- Stiffens a removable wall panel from behind and holds its top edge in place with no screws there. Three to a panel, 1800 a year.
- Datum: v = 0 at the lower edge of the opening behind the panel, z = 0 at the panel's back face, z into the wall.
- The opening is 975 high. Bare steel wear plates narrow it to v = 1.5 at the bottom and v = 973.5 at the top. They lie from z = 4 to 5.2, and the upper ones reach up to v = 1001.5.
- The panel goes in tilted by 8 degrees, top first, then swings upright. Its gasket must not slide. At the end it must stand at the right height for its screws.
- Air at 0.55 kPa pushes the panel out: 330 N on three ribs.
- The gasket, 4 mm of sponge squeezed to 2.8, pushes it out too, with 0.22 N a mm. Its side strips run beside the outer ribs, which must keep them squeezed by 20% or more.
- The panel's screws sit in a row below the opening, and beside it at v = 123 and 363.
- Pull handles are screwed on with M4 at v = 195 and 291, on the outer two ribs.

I make the rib a channel of 1.2 mm 304, laser cut and folded, 32 wide and 30 high, with its web welded to the panel. The panel's sheet runs on over the middle rib, which takes up to five eighths of the 330 N. Spread over 970 mm, that bends it with 25 N m, or about 48 MPa.

An outer rib takes a third of the 330 N at most, and the gasket's push: together 0.33 N a mm. Over the 635 mm from the upper side screw to the hook's tip, that bends it with 17 N m, or about 32 MPa, and it sags by 0.34 mm. The gasket is then still squeezed by 0.86 mm, or 21%.

At the top both legs run on as hooks, 28 mm long. Only their last 3 mm touch the wear plate, at z = 5.2. From there the throat opens at 9 degrees, so the panel can go in at 8.

The channel runs from v = 1.5 to 971.5. Its foot stands on the lower wear plate, and 2 mm stay free at the top. The foot is cut away as a ramp behind z = 8. As the panel swings in, the ramp lifts it onto the plate, and its screw holes line up.

Two 5 mm holes pass the handle screws. The middle rib has them too, so there is one part to stock.

CAD program (OpenSCAD, mm):

```openscad
// Nozzle panel rib. Its ramps lift the panel onto the lower wear plates, where it stands with its screw holes in line.
// y runs up the panel like v, but from the middle of the channel's length: y = 0 is v = 486.5. z is the brief's.

$fn = 96;

SHEET = 1.2;  // rib, wear plates and the frame round the opening
PLATE = 3;  // how far the hole cutters reach
FOAM_GAP = 2.8;  // the panel's 4 mm gasket, squeezed by 30%
WIDE_4 = 5;  // M4 screw holes that take up the tolerances between weldments
NOZZLE_BAY = [637, 1612];
RIB_W = 32;
RIB_H = 30;
WEAR_PLATE_PROUD = 1.5;
HOOK_PAD = 3;
HOOK_ROOM = 2;
RIB_RAMP = 8;
NOZZLE_HOOK = 28;
NOZZLE_TILT = 8;
NOZZLE_RIB = [NOZZLE_BAY[0] + WEAR_PLATE_PROUD, NOZZLE_BAY[1] - WEAR_PLATE_PROUD - HOOK_ROOM];
GRIP_Z = 880;
GRIP_CENTRES = 96;
GRIP_SCREW_ZS = [for (s = [-1, 1]) GRIP_Z + s * GRIP_CENTRES / 2];

eps = 0.01;

function middle(span) = (span[0] + span[1]) / 2;

// Round holes, reaching depth to both sides of the XY plane.
module holes(points, d, depth = PLATE) {
    for (p = points)
        translate(p) cylinder(d = d, h = 2 * depth, center = true);
}

// Rectangle standing on the x axis, its two lower corners rounded.
module trough(width, height, r) {
    hull() {
        for (s = [-1, 1])
            translate([s * (width / 2 - r), r]) circle(r);
        translate([-width / 2, r]) square([width, height - r]);
    }
}

// Lies along y, its web on the panel.
module channel_rib(length, width = RIB_W) {
    rotate([90, 0, 0])
        linear_extrude(length, center = true)
            difference() {
                trough(width, RIB_H, 2 * SHEET);
                translate([0, SHEET]) trough(width - 2 * SHEET, RIB_H, SHEET);
            }
}

// Both legs run on as hooks behind a wear plate. Only their tips bear; the throat opens so that the panel can tilt.
module hooked_rib(length, hook, tilt) {
    end = length / 2;
    behind = FOAM_GAP + 2 * SHEET;
    throat = behind + (hook - HOOK_PAD) * tan(tilt + 1);
    channel_rib(length);
    for (x = [-RIB_W / 2, RIB_W / 2 - SHEET])
        translate([x, 0, 0])
            rotate([90, 0, 90])
                linear_extrude(SHEET)
                    polygon([
                        [end - eps, throat],
                        [end, throat],
                        [end + hook - HOOK_PAD, behind],
                        [end + hook, behind],
                        [end + hook, RIB_H / 2],
                        [end + hook / 2, RIB_H],
                        [end - eps, RIB_H]
                    ]);
}

length = NOZZLE_RIB[1] - NOZZLE_RIB[0];
ramp_rise = eps * (RIB_H - RIB_RAMP) / RIB_RAMP;

difference() {
    hooked_rib(length, NOZZLE_HOOK, NOZZLE_TILT);
    // ramp
    rotate([90, 0, 90])
        linear_extrude(RIB_W + 2 * eps, center = true)
            polygon([
                [-length / 2 - eps, RIB_RAMP - ramp_rise],
                [RIB_RAMP - length / 2 + eps, RIB_H + ramp_rise],
                [-length / 2 - eps, RIB_H + ramp_rise]
            ]);
    holes([for (z = GRIP_SCREW_ZS) [0, z - middle(NOZZLE_RIB), 0]], WIDE_4);
}
```
